Each time a gripper opens, its piston runs against the end of the cylinder. This part softens the stop.

- It sits in a neck on the piston rod, 13 mm in diameter and 1.5 mm long, between the piston head and the 13.9 mm rod, and must go on over that rod.
- It meets a flat cylinder end whose rod hole opens to 14.6 mm. The bore is 32 mm, and air must flow freely round the part to a side inlet at the bore wall.
- Push at the stop: up to 563 N, at 120 mm/s, 60 times a minute.
- Mineral grease, dry air, -10 to 60 °C.
- Need: 2,000 a year.

A flat ring does the job, so it needs no mould: a steel-rule die cuts it from 1.5 mm sheet, which is the length of the neck. Urethane rubber stands repeated blows and mineral grease.

The bore is 13 mm, to sit on the neck. To get there the ring stretches over the 13.9 mm rod, by 7 %, and then springs in and holds itself without glue.

The outside diameter is the real choice. At 22 mm the ring touches the cylinder end between 14.6 and 22 mm, about 213 mm2, so the full push presses it with 563/213 = 2.6 MPa. That leaves 5 mm all round to the bore wall for the air. A wider ring would lower the pressure but narrow this path.

The model, in CadQuery:

```python
"""Bumper."""

import cadquery as cq

BUMPER_D, NECK_D, BUMPER_T = 22, 13, 1.5
d = BUMPER_D
bore = NECK_D
thickness = BUMPER_T

result = cq.Workplane("XY").circle(d / 2).circle(bore / 2).extrude(thickness)
```
